A lithium pack of 72 × 34 × 20 mm, at most 73 × 35 × 21 when new, lies lengthwise between the hip servos of a 2.9 kg walking robot. This part holds it, keeps it off all metal and lets it be drawn out backward by hand. Datum: midway between the hip axes, y backward, z up. The servos leave x = ±24. A front frame at y = −23.5 gives two screws at (±8, 24.5), and two screw heads, 5.5 across and 2.4 high, stand behind it at (±12, 6); these screws hold the front shell, and are driven from behind, through this part, once it is in place. The rear frame at y = 23.5 to 25 will be cut to suit. Behind it, boards begin at z = 22. Leg brackets swing in to a line from (20, −4) to (15, −19). A door closes the end at y = 57 with a 14 × 2 mm tongue at the top and an M3 thumb screw at (−4, −8); in a backward fall it is pushed forward. Make 400 a year.

The pack needs a smooth closed sleeve 75 mm deep, with openings across it. A mould would need a long core and side slides, so at 400 a year I print it in PA12 powder, which also insulates.

The bay is 35.4 × 24.2 mm with 1.5 mm walls, 38.4 mm wide outside. A 21 mm pack swollen by a tenth is 23.1 mm high, and the foam pad above it needs about 1 mm besides; a bay 23 mm high would squeeze that pack by 0.1 mm even without the foam. The boards above leave no height to gain there, so the floor lies low, at z = −4.2, where the leg brackets still clear the tray by 1 mm. A new 20 mm pack leaves 4.2 mm above it, so I ask the pad's designer for soft foam 5 mm thick that can be squeezed to 1.1 mm. Notches 19 mm deep in both flanks let finger and thumb grip it.

The front wall is 5.5 mm thick, with 6.5 mm holes in which the two screw heads lie clear of the pack. Two bosses above take the frame's screws.

Under the rear half runs a hollow keel, 22 mm wide, solid over its last 8 mm. It holds the thumb screw's insert and backs the door in a fall. The roof runs on 5 mm past the end, with a slot for the door's tongue.

CAD program (CadQuery, mm):

```python
"""Battery tray. A smooth sleeve that keeps the pack off all metal. Screwed to the front frame, it reaches through the back frame's window."""

import cadquery as cq

PILOT_29 = 2.3
SERVO_FACE = 23.5
LOW_BOSS = (12, 6)
BAY = (35.4, 24.2)  # a 21 mm pack swollen by a tenth, and 1.1 for the squeezed foam
BAY_WALL = 1.5
BAY_FLOOR = -4.2
BAY_Z, BAY_FRONT, BAY_END = BAY_FLOOR + BAY[1] / 2, -18, 57
TRAY_SCREWS, FINGER_NOTCH = [(-8, 24.5), (8, 24.5)], (19, 16)
DOOR_W = 20
DOOR_T = 2
DOOR_TONGUE = 14
DOOR_BOSS = 8
DOOR_SCREW = (-4, -8)
KEEL_W = 22
KEEL_START = 20


def across(y):
    """The upright plane at y, seen from the front; it extrudes toward the front."""
    return cq.Workplane("XZ", origin=(0, y, 0))


def rounded_bar(y, z, width, height, radius, length):
    """A bar with rounded long edges, centred at height z, from y toward the front."""
    return across(y).center(0, z).rect(width, height).extrude(length).edges("|Y").fillet(radius)


def pair(x, z):
    return [(x, z), (-x, z)]


KEEL_Z = DOOR_SCREW[1] + DOOR_BOSS / 2
BAY_ROOF = BAY_FLOOR + BAY[1]

keel = rounded_bar(BAY_END, KEEL_Z, KEEL_W, 2 * DOOR_BOSS, 3, BAY_END - KEEL_START)
# the keel is hollow ahead of the door's screw
keel = keel.cut(
    rounded_bar(
        BAY_END - DOOR_BOSS,
        KEEL_Z,
        KEEL_W - 2 * DOOR_T,
        2 * (DOOR_BOSS - DOOR_T),
        1,
        BAY_END - DOOR_BOSS - KEEL_START,
    )
)

sleeve = rounded_bar(
    BAY_END,
    BAY_Z,
    BAY[0] + 2 * BAY_WALL,
    BAY[1] + 2 * BAY_WALL,
    2 + BAY_WALL,
    BAY_END + SERVO_FACE,
)

# bosses for the two screws from the front frame
bosses = (
    across(10 - SERVO_FACE)
    .pushPoints([(x, z - 2) for x, z in TRAY_SCREWS])
    .slot2D(4 + 6, 6, 90)
    .extrude(10)
    .cut(across(10 - SERVO_FACE).pushPoints(TRAY_SCREWS).circle(PILOT_29 / 2).extrude(10))
)

# the roof runs on over the door's plate, with a slot for its tongue
roof = (
    cq.Workplane("XY", origin=(0, BAY_END, BAY_ROOF))
    .box(DOOR_W + 2, DOOR_T + 3, BAY_WALL, centered=(True, False, False))
    .edges("|Z and >Y")
    .fillet(2)
    .cut(
        cq.Workplane("XY", origin=(0, BAY_END, BAY_ROOF))
        .box(DOOR_TONGUE + 0.6, DOOR_T + 0.4, BAY_WALL, centered=(True, False, False))
    )
)

bay = rounded_bar(BAY_END, BAY_Z, *BAY, 2, BAY_END - BAY_FRONT)

# the heads of the front shell's screws lie 3 deep in the end wall
screw_heads = (
    across(BAY_FRONT).pushPoints(pair(*LOW_BOSS)).circle(6.5 / 2).extrude(BAY_FRONT + SERVO_FACE)
)

door_hole = across(BAY_END).pushPoints([DOOR_SCREW]).circle(4 / 2).extrude(6)  # M3 insert

# finger and thumb take the pack by its flanks
finger_notch = (
    cq.Workplane("YZ")
    .center(BAY_END, BAY_Z)
    .slot2D(2 * FINGER_NOTCH[0], FINGER_NOTCH[1])
    .extrude(BAY[0], both=True)
)

result = (
    keel.union(sleeve)
    .union(bosses)
    .union(roof)
    .cut(bay)
    .cut(screw_heads)
    .cut(door_hole)
    .cut(finger_notch)
)
```
